In a robot arm, this body turns on the base and carries the shoulder; 400 a year. Take z up from the base's underside on axis 1. Two like reducers (216 mm pilot, sixteen M10 on 246 mm) seat on it: one facing down at z 224 on axis 1, one facing +y at y 72 on the shoulder axis, x −160, z 520. Each has a 153 mm gear behind it, running in oil and driven by a 33 mm pinion 90 mm off its axis.

The two motors (95 mm pilot, M8 on a 92 mm square) seat at x 66, y −61, z 443, shaft down, and at x −85, y −42, z 470, shaft toward +y. Their pinions run in 62 and 68 mm bearings. A 60 mm cable tube rises through axis 1 and needs an oil seal. Two M16 shoulder buffers sit 168 mm from the shoulder axis, 24° and 96° below +x, and take 22.5 kN. Each axis peaks at 3,600 N m. A lug under the column must push the trailing stop that ends axis 1's turn; the stop's nose runs 145 to 165 mm from axis 1, at z 260 to 285. A resolver box stands at z 322 on two M5 screws, at x 149, y 12 and 72.

Two reducer seats at right angles must hold their places under 3,600 N m, so I make them in one casting and machine both from one datum. Ductile iron is stiff, damps well and seals oil, and mass this close to axis 1 costs little torque. Sand cores form the gear rooms and hollow out the stem and the shoulder's support.

Each gear room has a radius of 113 mm, because the pinion reaches 90 + 16.5 = 106.5. The upright motor stands on a tower with a 128 mm square pad. The tower is cored to 66 mm and bored to 62 only near its lower end, so the pinion's bearing sits close to the teeth. The 68 mm bearing has a boss of its own inside the shoulder.

Above the lower gear room an 80 mm seat takes the seal round the cable tube. The buffers screw into ears 38 mm wide and 26 mm thick that run back into the hub round the reducer's seat. Their push comes from the side, about 15 mm in front of the ears, and bends and twists them, but the screws stand only 168 − 138 = 30 mm outside the hub. At 22.5 kN an ear's root sees 22,500 × 30 / (26 × 38² / 6) = 108 MPa in bending. The twist makes 22,500 × (15 + 13) / (0.23 × 38 × 26²) = 107 MPa of shear and the push itself 1.5 × 22,500 / (26 × 38) = 34; together, 141 × √3 = 244 MPa is the worst. Ductile iron 400-15 yields at 250, so I ask for 500-7, which yields at 320.

The model, in CadQuery:

```python
"""Rotating column."""

import math
import cadquery as cq

X, Y, Z = cq.Vector(1, 0, 0), cq.Vector(0, 1, 0), cq.Vector(0, 0, 1)
PITCH = {3: 0.5, 4: 0.7, 5: 0.8, 6: 1, 8: 1.25, 10: 1.5, 12: 1.75, 16: 2, 20: 2.5}


class Holes:
    """A pattern of like holes. kind: clear (through), sunk (flat floor), tapped (blind), tapped through or reamed."""

    def __init__(self, at, out, d, depth, kind="clear", fine=0):
        self.at, self.out, self.d, self.depth, self.kind, self.fine = at, out, d, depth, kind, fine

    @property
    def pitch(self):
        return self.fine or PITCH[self.d]


class Reducer:
    """A bought reducer: its flange seats on z = 0, its body lies below, its output looks up."""

    def __init__(self, pcd, screws, m, pilot, depth):
        self.pcd, self.screws, self.m, self.pilot, self.depth = pcd, screws, m, pilot, depth


class Motor:
    """A bought servo motor: its flange seats on z = 0, its shaft points up, its connectors stand on +x."""

    def __init__(self, pilot, spigot, bolts, m):
        self.pilot, self.spigot, self.bolts, self.m = pilot, spigot, bolts, m


def facing(origin, out):
    """The plane at origin that looks along out."""
    return cq.Plane(origin, X, out)


def on(plane, points):
    return [plane.toWorldCoords((x, y, 0)) for x, y in points]


def polar(r, degrees):
    return r * math.cos(math.radians(degrees)), r * math.sin(math.radians(degrees))


def ring(plane, pcd, count, start=0):
    return on(plane, [polar(pcd / 2, start + 360 * k / count) for k in range(count)])


def corners(wide, high=None):
    return [(i * wide / 2, j * (high or wide) / 2) for i, j in ((1, 1), (-1, 1), (-1, -1), (1, -1))]


def case_threads(seat, unit, depth):
    return Holes(ring(seat, unit.pcd, unit.screws, start=180 / unit.screws), seat.zDir, unit.m, depth, "tapped")


def sunk_over(holes, d, depth):
    """Counterbores or spot faces whose floors are the mouths of these holes."""
    return Holes([p + holes.out * depth for p in holes.at], holes.out, d, depth, "sunk")


def clip_threads(seat, count=1):
    return Holes(on(seat, CLIP_SCREWS[:count]), seat.zDir, 5, 12, "tapped")


def oil_threads(at, out, wall):
    return Holes(at, out, 12, wall, "tapped through", 1.5)


def mastering_hole(at, out, depth):
    """One of two holes that a pin passes when a main axis stands in its mastering position."""
    return Holes([cq.Vector(at)], out, 6, depth, "reamed")


def motor_threads(seat, motor, depth):
    return Holes(on(seat, corners(motor.bolts)), -seat.zDir, motor.m, depth, "tapped")


SHOULDER_OUT, SHOULDER_UP = 160, 520
MAIN = Reducer(pcd=246, screws=16, m=10, pilot=216, depth=44)  # hollow cycloidal unit, axes 1 and 2
BIG_MOTOR = Motor(pilot=95, spigot=8, bolts=92, m=8)
MODULE = 1.5
PINION_TEETH = 20
CENTRE_TEETH = 100
MOTOR_OFFSET = MODULE * (PINION_TEETH + CENTRE_TEETH) / 2
GEAR_FACE, GEAR_GAP = 22, 4
PINION_BEARING = (35, 62, 14)
SHORT_PINION_BEARING = (40, 68, 15)
EASY = 0.02
FLOAT = 1
PLUG_SEAT = 20
CLIP_BOSS, CLIP_SCREWS = 20, [(0, 0), (-18, 0)]
A1_SEAT = facing((0, 0, 224), -Z)
TUBE_OD = 60
TRACK_R = (145, 165)
ABUTMENT_ANGLES = (37, 49)
MASTER_R, MASTER_ANGLE = 156, 90 - sum(ABUTMENT_ANGLES) / 2
DISC_R, DISC_LOW, DISC_TOP, DISC_FLAT, BOSS_R = 182, 288, 312, 180, 140
KERB_R, KERB_TOP, KERB_FROM, KERB_SPAN, LUG_PAD_X = (166, 194), 320, 186, 156, (-96, 84)  # the raised rim round the disc's near side, and its pad for the transport lugs
NOSE_ANGLE, NOSE_R = 198, 216
HUB_R, HUB_FLAT_R, HUB_FACE, HUB_RIM, HUB_FLOOR = 138, 95, -34, -19, -16
JOINT_SEAT = 72  # of the reducers of axes 2 and 3, from the middle plane
A2_SEAT = facing((-SHOULDER_OUT, JOINT_SEAT, SHOULDER_UP), Y)
PILOT_DEPTH, GEAR_ROOM_R, GEAR_ROOM_TOP = 30, 113, 298
A1_MOTOR_ANGLE, A1_MOTOR_TURN, A1_MOTOR_Z = -43, -105, 443
A2_MOTOR_ANGLE, A2_MOTOR_Y = -34, -42
A1_MOTOR = cq.Plane((*polar(MOTOR_OFFSET, A1_MOTOR_ANGLE), A1_MOTOR_Z), (*polar(1, A1_MOTOR_TURN), 0), -Z)
A2_MOTOR_X, A2_MOTOR_UP = polar(MOTOR_OFFSET, A2_MOTOR_ANGLE)
A2_MOTOR = facing((A2_MOTOR_X - SHOULDER_OUT, A2_MOTOR_Y, A2_MOTOR_UP + SHOULDER_UP), Y)
MOTOR_PAD, MOTOR_PAD_T, PINION_BORE, TOWER_BORE = 128, 22, 42, 66
STOP_LUG_ANGLE, STOP_LUG_LOW = 6, 265  # under the disc, it pushes the trailing stop
STEM_TURN, CABLE_WELL_R = -15, 46  # one broad stem joins support and tower, and leans out at its foot
STEM = [(304, -156, 130, -122, 16, 3, -45), (316, -148, 127, -108, 10, 3, -45), (334, -138, 123, -96, 5, 3, -45), (365, -136, 128, -94, 5, 3, -45), (402, -146, 141, -102, 12, 3, -45)]
STEM_ROOM, STEM_ROOM_AT, STEM_ROOM_TOP = (146, 54), (-40, -53, 326), 390
TOWER = [(0, 304), (38, 304), (38, 350), (50, 385), (60, 404), (62, 423), (0, 423)]
SUPPORT = [(304, -152, -36, -76, 80, 3.5, 0), (316, -146, -37, -64, 76, 3.5, 0), (335, -137, -38, -50, 70, 3.5, 0), (372, -135, -36, -40, 67, 4, 0), (410, -150, -22, -33, 66, 5, 0), (480, -165, -24, -28, 65, 5, 0)]
SUPPORT_ROOM, SUPPORT_ROOM_AT, SUPPORT_ROOM_TOP, CORE_HOLE = (66, 70), (-87, 14, 326), 412, 44
A2_STOP_R, A2_BUFFER_R, EAR_D, EAR_T, TAB_D, TAB_T = 160, 168, 38, 26, 20, 14
A2_BUFFERS = on(A2_SEAT, [polar(A2_BUFFER_R, 96), polar(A2_BUFFER_R, 24)])
A2_TAB = on(A2_SEAT, [polar(A2_STOP_R, -35)])[0]  # the link's lug stands behind it with axis 2 at -145 degrees
COLUMN_MASTERS = [mastering_hole((*polar(MASTER_R, MASTER_ANGLE + 90), DISC_TOP), Z, DISC_TOP - DISC_LOW), mastering_hole(A2_TAB, Y, TAB_T)]
TUBE_SEAL, SEAL_SEAT = (TUBE_OD, 80, 8), facing((0, 0, GEAR_ROOM_TOP), -Z)
A2_OIL = oil_threads(on(facing((-SHOULDER_OUT, HUB_FACE - 3, SHOULDER_UP), -Y), [polar(99, 90), polar(99, 255)]), -Y, 23)  # filler and drain
A1_OIL = oil_threads([cq.Vector(75, 55, DISC_TOP - 1)], Z, DISC_TOP - GEAR_ROOM_TOP)  # filler; old oil is sucked out through it
BOARD_BOX_AT = (149, 42, 322)
BOARD_BOX_SCREWS = [(0, -30), (0, 30)]
A1_CASE_THREADS, A2_CASE_THREADS = case_threads(A1_SEAT, MAIN, 23), case_threads(A2_SEAT, MAIN, 23)
A1_MOTOR_THREADS, A2_MOTOR_THREADS = motor_threads(A1_MOTOR, BIG_MOTOR, 15), motor_threads(A2_MOTOR, BIG_MOTOR, 15)
A2_BUFFER_THREADS = Holes(A2_BUFFERS, Y, 16, EAR_T, "tapped through")
BOARD_BOX_THREADS = Holes(on(facing(BOARD_BOX_AT, Z), BOARD_BOX_SCREWS), Z, 5, 12, "tapped")
COLUMN_CLIP, DISC_CLIP = cq.Plane((28.5, 92, 343), -X, Z), cq.Plane((110, -147, KERB_TOP), (-0.6, 0.8, 0), Z)
COLUMN_EARTH = Holes([cq.Vector(-40, 150, DISC_TOP)], Z, 5, 12, "tapped")
COLUMN_CLIP_THREADS = [clip_threads(COLUMN_CLIP, 2), clip_threads(DISC_CLIP), COLUMN_EARTH]
A1_OIL_HOLES = [A1_OIL, sunk_over(A1_OIL, PLUG_SEAT, 1)]
COLUMN_HOLES = [A1_CASE_THREADS, A2_CASE_THREADS, A1_MOTOR_THREADS, A2_MOTOR_THREADS, A2_BUFFER_THREADS, BOARD_BOX_THREADS, *A1_OIL_HOLES, A2_OIL, sunk_over(A2_OIL, PLUG_SEAT, 1), *COLUMN_CLIP_THREADS, *COLUMN_MASTERS,
                Holes([cq.Vector(x, -DISC_FLAT, (DISC_LOW + KERB_TOP) / 2 - 2) for x in (-70, 40)], -Y, 12, 20, "tapped")]  # for the transport lugs
HOB_ROOM = 14
GEAR_REACH = MAIN.depth + GEAR_GAP  # from a reducer's seat to the centre gear
LONG_PINION = A1_MOTOR_Z - A1_SEAT.origin.z - GEAR_REACH
SHORT_PINION = JOINT_SEAT - A2_MOTOR_Y - GEAR_REACH
LONG_SEAT, SHORT_SEAT = [length - GEAR_FACE - HOB_ROOM for length in (LONG_PINION, SHORT_PINION)]  # where the bearings end, from the motor's flange


def section(x, y0, y1, z0, z1, n, mid, slope):
    """The outline across X at x: y0 to y1 wide at height mid, z0 to z1 high. n: 2 an ellipse, 6 nearly square. Both halves lean in from mid by slope, the draft."""
    y, half, edges = (y0 + y1) / 2, (y1 - y0) / 2, []
    for high in (z1 - mid, z0 - mid):
        lean = min(slope * abs(high), 0.6 * half)
        turns = [k * math.pi / 400 for k in range(401)]
        rise = [abs(math.sin(t)) ** (2 / n) if 0 < k < 400 else 0 for k, t in enumerate(turns)]
        fine = [cq.Vector(x, y + (half - lean * r) * math.copysign(abs(math.cos(t)) ** (2 / n), math.cos(t)), mid + high * r) for t, r in zip(turns, rise)]
        run = [0]
        for a, b in zip(fine, fine[1:]):
            run.append(run[-1] + (b - a).Length)
        points = [fine[0]]
        for k in range(1, 12):
            s = run[-1] * k / 12
            i = sum(r <= s for r in run) - 1
            points.append(fine[i] + (fine[i + 1] - fine[i]) * ((s - run[i]) / (run[i + 1] - run[i])))
        points.append(fine[-1])
        ways = [cq.Vector(0, -lean, way * high).normalized() * (run[-1] / 12) for way in (1, -1)]
        edges.append(cq.Edge.makeSpline(points, tangents=ways, parameters=[float(k) for k in range(13)], scale=False))
    return cq.Wire.assembleEdges(edges)


def even(rows, count):
    """Rows at even steps, on curves that pass through the given ones and never overshoot them."""
    steps = [abs(b[0] - a[0]) for a, b in zip(rows, rows[1:])]
    rates = [[(v - u) / h for u, v in zip(a, b)] for a, b, h in zip(rows, rows[1:], steps)]
    slopes = [rates[0], *([2 * p * q / (p + q) if p * q > 0 else 0 for p, q in zip(a, b)] for a, b in zip(rates, rates[1:])), rates[-1]]
    out = []
    for i in range(count):
        s, k = i * sum(steps) / (count - 1), 0
        while k < len(steps) - 1 and s > steps[k]:
            s, k = s - steps[k], k + 1
        t, h = s / steps[k], steps[k]
        out.append([(1 + 2 * t) * (1 - t) ** 2 * a + t * (1 - t) ** 2 * h * p + t * t * (3 - 2 * t) * b + t * t * (t - 1) * h * q for a, b, p, q in zip(rows[k], rows[k + 1], slopes[k], slopes[k + 1])])
    return out


def body(rows, at, count=10, draft=1.5):
    """A smooth solid along the plane's X through rows (x, y0, y1, z0, z1, n, mid), with draft along its Z."""
    slope = math.tan(math.radians(draft))
    return cq.Workplane(obj=cq.Solid.makeLoft([section(*r, slope).moved(at.location) for r in even(rows, count)]))


def outline(points, plane, r=0):
    """A closed outline through these corners, rounded by r, or each by a third number of its own."""
    face = cq.Face.makeFromWires(cq.Wire.makePolygon([cq.Vector(*p[:2]) for p in points], close=True))
    for p in points:
        if radius := p[2] if len(p) > 2 else r:
            corner = min(face.Vertices(), key=lambda v: (v.Center() - cq.Vector(*p[:2])).Length)
            face = face.fillet2D(radius, [corner])
    return cq.Workplane(plane).newObject([face.outerWire().moved(plane.location)]).toPending()


def turn(points, plane, degrees=360):
    """Revolves the profile (radius, height) about the plane's normal."""
    half = cq.Plane(plane.origin, plane.xDir, -plane.yDir)
    return outline(points, half).revolve(degrees, (0, 0, 0), (0, 1, 0))


def bore(plane, d, depth, lead=0.5):
    """A seat that goes into the plane, with a lead-in."""
    return turn([(0, 0), (d / 2 + lead, 0), *([(d / 2, -lead)] if lead else []), (d / 2, -depth), (0, -depth)], plane)


def rounded_box(wide, high, r, plane):
    return outline(corners(wide, high), plane, r)


def clip_boss(seat):
    """The face under a clamp's two screws."""
    reach = -CLIP_SCREWS[1][0]
    return rounded_box(CLIP_BOSS + reach, CLIP_BOSS, 9, cq.Plane(seat.origin - seat.xDir * (reach / 2), seat.xDir, seat.zDir))


def drill(part, patterns):
    """Cuts hole patterns. A blind thread's tap drill goes three pitches deeper."""
    tools = []
    for h in patterns:
        for p in h.at:
            hole = cq.Solid.makeCylinder(h.d / 2, h.depth, p, -h.out)
            if h.kind == "tapped":
                hole = hole.fuse(cq.Solid.makeCylinder((h.d - h.pitch) / 2, h.depth + 3 * h.pitch, p, -h.out))
            tools.append(hole)
    return part.cut(cq.Workplane().newObject(tools))


def ear(at, seat, d, t):
    """It stands out from the hub round a reducer's seat."""
    toward = (seat.origin - at).normalized()
    return cq.Workplane(cq.Plane(at + toward * 18, toward, -Y)).slot2D(d + 36, d).extrude(t)


def column_skin():
    base = facing((0, 0, 0), Z)
    upright = cq.Plane((0, 0, 0), Z, Y)
    hub = facing((-SHOULDER_OUT, 0, SHOULDER_UP), Y)
    skin = turn([(0, A1_SEAT.origin.z), (BOSS_R, A1_SEAT.origin.z), (BOSS_R + 2, DISC_LOW, 6), (DISC_R, DISC_LOW, 3), (DISC_R - 1, DISC_TOP, 5), (0, DISC_TOP)], base)
    (inner, outer), (left, right) = KERB_R, LUG_PAD_X
    kerb = [(inner - 8, DISC_TOP - 2), (inner - 8, DISC_LOW), (outer, DISC_LOW, 3), (outer - 1, KERB_TOP, 5), (inner + 2, KERB_TOP, 6)]
    skin = skin.union(turn(kerb, cq.Plane((0, 0, 0), (*polar(1, KERB_FROM), 0), Z), KERB_SPAN))
    nose = [(*polar(DISC_R - 6, NOSE_ANGLE - 14), 0), (*polar(NOSE_R + 4, NOSE_ANGLE), 14), (*polar(outer - 6, NOSE_ANGLE + 22), 0)]
    skin = skin.union(outline(nose, facing((0, 0, DISC_LOW + 4), Z)).extrude(KERB_TOP - DISC_LOW - 10))
    pad = [(left, -DISC_FLAT - 4), (right, -DISC_FLAT - 4), (right, -156), (left, -150)]
    skin = skin.union(outline(pad, facing((0, 0, DISC_LOW + 1.5), Z)).extrude(KERB_TOP - DISC_LOW - 4))
    skin = skin.cut(cq.Workplane("XY", origin=(0, -DISC_FLAT - 50, DISC_TOP)).box(400, 100, 100))
    well = cq.Workplane("XY", origin=(0, 0, DISC_LOW)).circle(CABLE_WELL_R).extrude(A1_MOTOR_Z - DISC_LOW)
    skin = skin.union(body(STEM, upright).rotate((0, 0, 0), (0, 0, 1), STEM_TURN).cut(well))
    skin = skin.union(turn([(0, HUB_FACE), (HUB_FLAT_R, HUB_FACE, 40), (HUB_R - 1.5, HUB_RIM, 7), (HUB_R, JOINT_SEAT), (0, JOINT_SEAT)], hub))
    skin = skin.union(body(SUPPORT, upright))
    skin = skin.union(rounded_box(MOTOR_PAD, MOTOR_PAD, 14, A2_MOTOR).extrude(50))
    skin = skin.union(turn(TOWER, facing((A1_MOTOR.origin.x, A1_MOTOR.origin.y, 0), Z)))
    skin = skin.union(rounded_box(MOTOR_PAD, MOTOR_PAD, 14, A1_MOTOR).extrude(MOTOR_PAD_T))
    for at in A2_BUFFERS:
        skin = skin.union(ear(at, A2_SEAT, EAR_D, EAR_T))
    skin = skin.union(ear(A2_TAB, A2_SEAT, TAB_D, TAB_T))
    lug = [polar(r, side * STOP_LUG_ANGLE) for r, side in ((BOSS_R - 4, -1), (TRACK_R[1], -1), (TRACK_R[1], 1), (BOSS_R - 4, 1))]
    skin = skin.union(outline(lug, facing((0, 0, DISC_LOW + 1), -Z), 2).extrude(DISC_LOW + 1 - STOP_LUG_LOW, taper=2))
    for plug in A2_OIL.at:
        skin = skin.union(cq.Workplane(facing(plug - Y, Y)).circle(PLUG_SEAT / 2 + 3).extrude(12))
    skin = skin.union(rounded_box(44, 90, 10, facing(BOARD_BOX_AT, -Z)).extrude(14))
    return skin.union(clip_boss(COLUMN_CLIP).extrude(DISC_TOP - COLUMN_CLIP.origin.z - 2))


def gear_room(seat, deep, boss=None):
    """The cored room behind a main reducer."""
    stock = MAIN.pilot / 2 - 3
    room = turn([(0, 30), (stock, 30), (stock, -PILOT_DEPTH), (GEAR_ROOM_R, -PILOT_DEPTH - 4), (GEAR_ROOM_R, -deep, 5), (0, -deep)], seat)
    if boss:  # round the short pinion's bearing
        room = room.cut(cq.Workplane(boss).circle(SHORT_PINION_BEARING[1] / 2 + 7).extrude(SHORT_SEAT + 6))
    return room


def tower_room():
    """Cored wider than the long pinion's bearing, with a funnel to its seat."""
    wide, stock, mouth = TOWER_BORE / 2, PINION_BEARING[1] / 2 - 2.5, LONG_SEAT - PINION_BEARING[2]
    return turn([(0, -10), (wide, -10), (wide, mouth - 7), (stock, mouth + 4), (stock, A1_MOTOR_Z - GEAR_ROOM_TOP + 6), (0, A1_MOTOR_Z - GEAR_ROOM_TOP + 6)], A1_MOTOR)


def support_room():
    """Support and stem are hollow; their core leaves by the cables' well and a hole in the far wall."""
    floor = facing(SUPPORT_ROOM_AT, Z)
    stem = rounded_box(*STEM_ROOM, 24, facing(STEM_ROOM_AT, Z)).extrude(STEM_ROOM_TOP - floor.origin.z)
    return (
        rounded_box(*SUPPORT_ROOM, 18, floor)
        .extrude(SUPPORT_ROOM_TOP - floor.origin.z)
        .union(stem.rotate((0, 0, 0), (0, 0, 1), STEM_TURN))
        .cut(cq.Workplane(A2_SEAT).circle(HUB_R - 6).extrude(-120))
        .union(cq.Workplane(facing(floor.origin + Z * (CORE_HOLE / 2 + 8), Y)).circle(CORE_HOLE / 2).extrude(70))
    )


def back_of(seat):
    return cq.Plane(seat.origin, seat.xDir, -seat.zDir)


column = (
    column_skin()
    .cut(gear_room(A1_SEAT, GEAR_ROOM_TOP - A1_SEAT.origin.z))
    .cut(gear_room(A2_SEAT, JOINT_SEAT - HUB_FLOOR, A2_MOTOR))
    .cut(support_room())
    .cut(tower_room())
)
for seat in (A1_SEAT, A2_SEAT):
    column = column.cut(bore(seat, MAIN.pilot, PILOT_DEPTH + 3, 1))
for motor in (A1_MOTOR, A2_MOTOR):
    column = column.cut(bore(back_of(motor), BIG_MOTOR.pilot, BIG_MOTOR.spigot + 1, 1))
column = (
    column.cut(bore(back_of(A1_MOTOR), PINION_BEARING[1] + EASY, LONG_SEAT + FLOAT, 0))
    .cut(bore(facing(A2_MOTOR.origin + Y * (BIG_MOTOR.spigot + 1), -Y), SHORT_PINION_BEARING[1] + EASY, SHORT_SEAT + FLOAT - BIG_MOTOR.spigot - 1, 1))
    .cut(bore(back_of(A2_MOTOR), PINION_BORE, SHORT_SEAT + 7, 0))
    .cut(bore(SEAL_SEAT, TUBE_SEAL[1], TUBE_SEAL[2]))
    .cut(bore(SEAL_SEAT, TUBE_OD + 4, DISC_TOP - GEAR_ROOM_TOP + 6, 0))
)

result = drill(column, COLUMN_HOLES)
```
